On a toy rover's hexagonal steel axle, 1.8 mm across flats, a clutch disc with a 6.6 mm round hub must slide 3.2 mm by hand and still turn the axle; this piece joins the two. From the end face of the loose gear beside it, the disc's 6 mm long hub lies at 0.15 to 6.15 mm when engaged and at 3.35 to 9.35 mm when free, and the housing's wall stands at 9.55 mm. The disc's bore will be made to follow this piece with 0.2 mm of play. The worst torque is 49 mN·m, when a child pushes the rover in gear, and 100,000 are needed a year.

The steel hexagon is small: 49 mN·m puts about 16 N on each of its flats (49 / 6 / 0.52 mm). A plastic disc sliding straight on it would have only 6 mm of length to bear that. The bush is 9.25 mm long, though its mould slopes make it bear hardest near the middle, and it offers the disc a hexagon 3.9 mm across flats, where each flat sees about 7 N.

That size leaves 1 mm of wall inside, and about 0.9 mm in the disc's hub at the corners. The length keeps the disc fully supported at both ends of its travel, with 0.15 mm free at the gear and at the wall.

It is moulded in ABS and parted round its middle, so both hexagons slope 0.6° toward each end. The bore slips on with 0.06 mm. A notch in one end sinks the gate below the running face.

The model, in build123d:

```python
"""Bush. It slips on the axle as a spacer between the gears and the housing's wall, and gives the clutch disc a large hexagon to slide on.
z = 0 is its end at the loose gear, 0.15 mm from that gear's end face; z runs toward the wall."""

from math import cos, radians, sin, sqrt, tan
from build123d import *

LEAST_DRAFT = 0.6
LEAST_SLOPE = tan(radians(LEAST_DRAFT))
FLOAT = 0.15
GATE_POCKET = 0.4  # the gate is sunk so deep below the end face
COMPOUND_L = 7.5
HEX_AF = 1.8
HEX_SLIP = 0.06
BODY_WALL = 1.3
BOX_HALF = 15
CLUTCH_WHEEL_L = 1.9
BUSH_AF = 3.9
SECOND_Y = -5.4
CLUTCH_WHEEL_Y = SECOND_Y + COMPOUND_L + FLOAT
BUSH_Y = CLUTCH_Y = CLUTCH_WHEEL_Y + CLUTCH_WHEEL_L + FLOAT
BUSH_L = BOX_HALF - BODY_WALL - FLOAT - BUSH_Y


def polar(r, angle, origin=(0, 0)):
    return origin[0] + r * cos(radians(angle)), origin[1] + r * sin(radians(angle))


def outline(start, *steps):
    """A face on XY. A step is a point (straight), or a list of points: two for an arc, more for a spline."""
    edges, here = [], Vector(start)
    for step in steps:
        points = [here, *map(Vector, step if isinstance(step, list) else [step])]
        edges.append({2: Edge.make_line, 3: Edge.make_three_point_arc}[len(points)](*points) if len(points) < 4 else Edge.make_spline(points))
        here = points[-1]
    face = Face(Wire([*edges, Edge.make_line(here, start)]))
    return face if face.normal_at().Z > 0 else -face


def block(x0, x1, y0, y1, z0, z1, plane=Plane.XY):
    return plane * Solid.make_box(abs(x1 - x0), abs(y1 - y0), abs(z1 - z0), Plane((min(x0, x1), min(y0, y1), min(z0, z1))))


def hexagon(across_flats):
    return outline(*[polar(across_flats / sqrt(3), 60 * k) for k in range(6)])


middle, bore, slim = BUSH_L / 2, HEX_AF + HEX_SLIP, BUSH_L * LEAST_SLOPE
with BuildPart() as bush:
    loft([Pos(0, 0, z) * hexagon(af) for z, af in ((0, BUSH_AF - slim), (middle, BUSH_AF), (BUSH_L, BUSH_AF - slim))], ruled=True)
    loft([Pos(0, 0, z) * hexagon(af) for z, af in ((0, bore + slim), (middle, bore), (BUSH_L, bore + slim))], ruled=True, mode=Mode.SUBTRACT)
    add(block(0, BUSH_AF, -0.55, 0.55, 0, GATE_POCKET), mode=Mode.SUBTRACT)

result = bush.part
```
